Inside the arm of a car door check, this part carries the pull from the end stop to the pivot on the pillar: 5 kN at worst, along a line from the pivot axis to a point 15.9 mm past the end of the arm's arc. Starting at the pivot, the centre line follows a radius of 120 mm for 101 mm and then runs straight; a 9.85 mm rivet shoulder forms the pivot, a stop plate's back face lies 17.6 mm past the arc, and a 5 mm cross pin bears on that face. A plastic track is to be moulded round the part as far as 10 mm past the arc, 12 mm wide and at least 4.4 mm thick, with 0.8 mm of plastic on each edge; it is 15 mm wide from 6.5 to 12 mm from the pivot and ends in a round eye of 10.2 mm radius about the pivot, and the mould must be able to locate the part. We need 200,000 a year.

The track leaves 10.4 mm of width, and I take 3.04 mm strip so that at least 0.68 mm of plastic covers each face. The line of pull passes 13.5 mm from the curved centre line, so the stress at 5 kN is 5000 × 13.5 / 54.8 + 5000 / 31.6 = 1,390 MPa. Only a hardened alloy steel bears that: 42CrMo4 at 46 HRC, with no margin against yield.

It is a flat blank, so the curve costs nothing extra. The pivot hole is reamed to 10 mm for 0.15 mm of play. The pin hole is 5.2 mm, so the pin slips in without stressing the hard steel, and 2.7 mm of metal remains behind it. The net section there sees 5000 / (5.2 × 3.04) = 316 MPa.

Two lugs beside the eye span 15.2 mm. Their tips stay bare by 0.1 mm, and the mould locates the core by them and by the tail.

CAD program (CadQuery, mm):

```python
"""Arm core."""

from math import degrees
import cadquery as cq

ARM_R = 120
ARM_W = 12
EYE_R = 10.2
CORE_HOLE = 10
FULL_OPEN = 101  # length of the arc, from the pivot to where the tail runs straight
CORE_T, SKIN = 3.04, 0.8  # 11 gauge strip, and the plastic on its edges
CORE_W = ARM_W - 2 * SKIN
LUG_AT, LUG_SPAN, LUG_TIP, LUG_ROOT, LUG_BLEND = 10.5, 15.2, 2.5, 18, 1.5  # two bare tips of the core locate it in the mould
TAIL_OUT, TAIL_R = 7.8, 4.5
PIN_D = 5
PIN_HOLE = 5.2
CUP_T = 1.9
CUP_H = 14.5
FLOOR_OUT = CUP_H / 2 + CUP_T  # the door's housing reaches this far past the arc at full opening; a bumper and the stop plate follow
BUMPER_T = 5
STOP_T = 3.42
STOP_BACK = FLOOR_OUT + BUMPER_T + STOP_T
PIN_AT = STOP_BACK + PIN_D / 2


def station(s):
    """The place on the arc at s from the pivot, with x toward the tail. The origin is the end of the arc, not the pivot."""
    turn = cq.Location((0, -ARM_R, 0), (0, 0, 1), degrees((FULL_OPEN - s) / ARM_R))
    return turn * cq.Location((0, ARM_R, 0))


def beside(s, y):
    """The point at y to the side of the centre line at s."""
    return (station(s) * cq.Location((0, y, 0))).toTuple()[0][:2]


def core_blank():
    lug = [(-LUG_ROOT / 2, 0), (-LUG_TIP / 2, -LUG_SPAN / 2), (LUG_TIP / 2, -LUG_SPAN / 2)]
    side = CORE_W / 2
    tail = STOP_BACK + TAIL_OUT
    strip = (
        cq.Workplane("XY")
        .moveTo(*beside(0, -side))
        .threePointArc(beside(FULL_OPEN / 2, -side), (0, -side))
        .lineTo(tail, -side)
        .lineTo(tail, side)
        .lineTo(0, side)
        .threePointArc(beside(FULL_OPEN / 2, side), beside(0, side))
        .close()
        .extrude(CORE_T / 2, both=True)
        .edges("|Z and >X")
        .fillet(TAIL_R)
    )
    eye = cq.Workplane(cq.Plane(station(0))).circle(EYE_R - SKIN).extrude(CORE_T / 2, both=True)
    lugs = (
        cq.Workplane(cq.Plane(station(LUG_AT)))
        .polyline(lug + [(-x, -y) for x, y in lug])
        .close()
        .extrude(CORE_T / 2, both=True)
    )
    # the four roots of the lugs are the upright edges nearest to their middle
    middle = cq.Vector(*station(LUG_AT).toTuple()[0])
    return (
        strip.union(eye)
        .union(lugs)
        .edges("|Z")
        .sort(lambda e: (e.Center() - middle).Length)[:4]
        .fillet(LUG_BLEND)
    )


holes = (
    cq.Workplane("XY")
    .pushPoints([beside(0, 0)])
    .circle(CORE_HOLE / 2)
    .pushPoints([(PIN_AT, 0)])
    .circle(PIN_HOLE / 2)
    .extrude(CORE_T, both=True)
)

result = core_blank().cut(holes)
```
